- Sets how far a small bevel gear stands from its mate in a robot's wrist, and takes the gear's thrust.
- Datum: the point where the two gear axes cross.
- It sits on an 8 mm reducer shaft, between the shaft's 11 mm collar, chamfered 0.5 mm, whose face is 35 mm from the datum, and a shim ring of 8 x 12 mm, whose face is 28 mm from it.
- The shims are chosen in tenths of a millimetre for backlash, so this part's own length must repeat well.
- Load: gear torque up to 0.8 N m at 10 mm mean radius, which gives about 20 N along the shaft. Speed up to 6,700 rpm.
- The shaft's key ends before the spacer. The surrounding bore is 28 mm. The reducer's case stands still round the collar: its face is 36 mm from the datum, and its hole is 11.4 mm.
- Runs in grease; 200 a year.

Between collar and shim there are 7 mm to fill, and only the length matters to the gears. The simplest part is a plain ring sawn from steel tube and ground on both ends, so that the shims correct the gears' scatter and not the spacer's.

The bore is 8.3 mm: it slips over the 8 mm shaft freely but cannot run far off centre. An outside of 12.7 mm covers the whole 11 mm collar and the 12 mm shim, and stays far inside the 28 mm bore. It is wider than the hole in the reducer's case, but the collar stands 1 mm proud of that face and keeps the spacer off it.

Inside the collar's chamfer the ring of contact is π/4 x (10² - 8.3²) = 24 mm². With 20 N of thrust that is 0.8 MPa, so C45 needs no hardening. The gear's torque goes through its key, which ends short of the spacer, so the ring has no keyway.

CAD program (build123d, mm):

```python
"""Gear spacer."""

from functools import cache
from build123d import *

CUT = Mode.SUBTRACT
LEAD_IN = 0.5
TAP_RUN_OUT = 3  # pitches of core hole under a blind thread
WAVE_SHAFT = 8
WAVE_COLLAR_Z = -5
MITRE_BACK = 27
SHIM_T = 1  # behind each mitre gear; chosen in tenths for the backlash
BODY_FRONT = 40
GEAR_SPACER = tuple([(d, MITRE_BACK + SHIM_T, BODY_FRONT + WAVE_COLLAR_Z)] for d in (12.7, WAVE_SHAFT + 0.3))


def outline(points, plane=Plane.XY):
    """A face through corners (x, y) or (x, y, corner radius)."""
    face = Face(Wire.make_polygon([p[:2] for p in points]))
    for x, y, radius in (p for p in points if len(p) > 2):
        face = face.fillet_2d(radius, [face.vertices().sort_by_distance((x, y, 0))[0]])
    return plane * face


def turned(profile, plane=Plane.XY, mode=Mode.ADD):
    """Revolves corners (radius, height) about the plane's normal."""
    revolve(plane.location * outline(profile, Plane.XZ), Axis(plane.origin, plane.z_dir), mode=mode)


def stepped(outside, inside=(), edge=LEAD_IN):
    """The profile of a turned piece from its steps (diameter, from, to), with a lead-in on each outer corner."""
    wall = [(d / 2, z) for d, *ends in outside for z in ends]
    wall += [(d / 2, z) for d, *ends in inside for z in ends][::-1] or [(0, wall[-1][1]), (0, wall[0][1])]
    profile = []
    for before, here, after in zip(wall[-1:] + wall, wall, wall[1:] + wall[:1]):
        a, b = Vector(here) - Vector(before), Vector(after) - Vector(here)
        if edge and here[0] and a.cross(b).Z > 0 and min(a.length, b.length) > 1.9 * edge:
            profile += [tuple(Vector(here) + way.normalized() * edge)[:2] for way in (-a, b)]
        else:
            profile.append(here)
    return profile


def disc(d, z0, z1, plane=Plane.XY, mode=Mode.ADD, spots=((0, 0),)):
    with Locations(*[plane.location * Pos(x, y, (z0 + z1) / 2) for x, y in spots]):
        Cylinder(d / 2, abs(z1 - z0), mode=mode)


def drill(*patterns):
    for h in patterns:
        disc(h.d, 0, -h.depth, h.plane, CUT, h.spots)
        if h.kind == "blind tap":
            disc(h.d - h.pitch, 0, -h.depth - TAP_RUN_OUT * h.pitch, h.plane, CUT, h.spots)
        if h.kind == "blind ream":
            r, floor = h.d / 2, -h.depth
            for x, y in h.spots:
                turned([(0, floor), (r, floor), (0, floor - 0.6 * r)], Plane(h.plane.location * Pos(x, y)), CUT)  # the drill's point
        if h.counterbore:
            disc(h.counterbore[0], 0, -h.counterbore[1], h.plane, CUT, h.spots)


@cache
def make_gear_spacer():
    """Sets the mounting distance of the mitre gear from the collar of the reducer's shaft, and takes its thrust."""
    return round_part(*GEAR_SPACER, edge=0)


def round_part(outside, inside=(), holes=(), edge=LEAD_IN):
    with BuildPart() as part:
        turned(stepped(outside, inside, edge))
        drill(*holes)
    return part.part


result = make_gear_spacer()
```
